Two air bellows meet end to end inside a clip on the back of a finger. Join them airtight, so that one line feeds both.

From the clip's middle, each TPU neck runs from 5.75 to 8.75 mm out, bore 9.7 mm; the folds follow with the same bore. A round pocket of 13.4 mm begins 4.55 mm out on each side and can take thrust, which reaches 23 N at 180 kPa. Between the pockets stand the clip's two snap hooks, inner faces 4.4 mm from the axis. They spring inward by up to 0.6 mm when the lid goes on.

Under pressure the bellows squirm sideways unless guided from inside, yet they must bend up to 75 degrees. The shortest closes to 16.8 mm, with an equal claim on its length from the fitting at its other end. Figure on 80,000 a year.

The piece is the same from both ends, so it can't be fitted the wrong way round. I mould it in acetal, which is stiff enough for a barb that has to stay tight in a soft neck. Each barb has a 10.6 mm ridge, which stretches the 9.7 mm neck by 9 %. A 1 mm flange of 13.1 mm behind it sits in the clip's pocket and carries the thrust.

Between the flanges the waist is only 7.4 mm. That leaves 0.7 mm to each hook, enough for its 0.6 mm of spring.

A tapered horn runs 8 mm into the folds on each side to stop the squirm. Two such horns take 16 mm of the shortest bellows' 16.8. The bore is 5 mm in the middle and widens to 5.5 at the mouths, so two pins can meet there and draw out. Each flange has a 0.5 mm flat, which keeps the gate's stub off the clip.

The part in FreeCAD (millimetres):

```python
"""Coupler. Joins two bellows inside a clip."""

import FreeCAD as App
import Part
from FreeCAD import Vector

CLIP_LENGTH = 17.5
NOTCH_RADIUS = 0.3
ROOT_DIAMETER = 10.8
BELLOWS_WALL = 0.55
NECK_BORE = ROOT_DIAMETER - 2 * BELLOWS_WALL
NECK_LENGTH = 3
LIP_DIAMETER = 13.1
FLANGE_WIDTH, WAIST_DIAMETER, WAIST_BORE = 1, 7.4, 5.2  # the waist leaves the hooks room to spring
GATE_FLAT = 0.5  # on the rim of a flange; it keeps the stub of the gate clear of the clip
HORN = ((7.5, 8.4), (8, 7.4))
# bore, shank, ridge, length, cone
NECK_BARB = (NECK_BORE, 10.2, 10.6, NECK_LENGTH, 1)  # it stretches a neck by 9 %, which then seals with 0.3 MPa before it is clipped


def barb(size, root, way=1):
    """Outline (x, radius) of a barb from its root at x to its tip; it points that way along X."""
    bore, shank, ridge_diameter, length, cone = size
    ridge, tip = root + way * (length - cone), root + way * length
    return [(root, shank / 2), (ridge, shank / 2), (ridge, ridge_diameter / 2), (tip, bore / 2 - 0.1)]


def reversed_end(outline):
    """The same outline at the other end of the clip."""
    return [(-x, radius) for x, radius in outline[::-1]]


def turned(outline, notches=()):
    """A round piece about X from its half section, with those square inside corners rounded."""
    points = [Vector(x, radius, 0) for x, radius in outline]
    corners = []  # each is the points from its start to its end: one if sharp, three on an arc if rounded
    for i, corner in enumerate(points):
        if outline[i] in notches:
            before = (points[i - 1] - corner).normalize() * NOTCH_RADIUS
            after = (points[(i + 1) % len(points)] - corner).normalize() * NOTCH_RADIUS
            inward = before + after
            middle = corner + inward * (1 - NOTCH_RADIUS / inward.Length)
            corners.append([corner + before, middle, corner + after])
        else:
            corners.append([corner])
    edges = []
    for i, corner in enumerate(corners):
        edges.append(Part.LineSegment(corners[i - 1][-1], corner[0]).toShape())
        if len(corner) == 3:
            edges.append(Part.Arc(*corner).toShape())
    return Part.Face(Part.Wire(edges)).revolve(Vector(0, 0, 0), Vector(1, 0, 0), 360)


NECK_END = CLIP_LENGTH / 2 - NECK_LENGTH
FLANGE_BACK, FLANGE_FLAT = NECK_END - FLANGE_WIDTH, LIP_DIAMETER / 2 - GATE_FLAT
NECK_SPIGOT = [(FLANGE_BACK, LIP_DIAMETER / 2), (NECK_END, LIP_DIAMETER / 2), *barb(NECK_BARB, NECK_END),
               *((CLIP_LENGTH / 2 + length, diameter / 2) for length, diameter in HORN)]
SPIGOT_ROOT = NECK_SPIGOT[2]
WAIST_AND_SPIGOT = [(FLANGE_BACK, WAIST_DIAMETER / 2), *NECK_SPIGOT]
COUPLER_WAY = [(NECK_SPIGOT[-1][0], WAIST_BORE / 2 + 0.15), (0, WAIST_BORE / 2 - 0.1)]


def flanged(outline, notches):
    """A round fitting, with the flat for its gate on each flange."""
    beyond_flat = Part.makeBox(CLIP_LENGTH, LIP_DIAMETER, 2 * LIP_DIAMETER,
                               Vector(-CLIP_LENGTH / 2, FLANGE_FLAT, -LIP_DIAMETER))
    return turned(outline, notches).cut(beyond_flat)


half, notches = [*WAIST_AND_SPIGOT, *COUPLER_WAY], [WAIST_AND_SPIGOT[0], SPIGOT_ROOT]

result = flanged([*half, *reversed_end(half[:-1])], [*notches, *reversed_end(notches)])
Part.show(result)
```
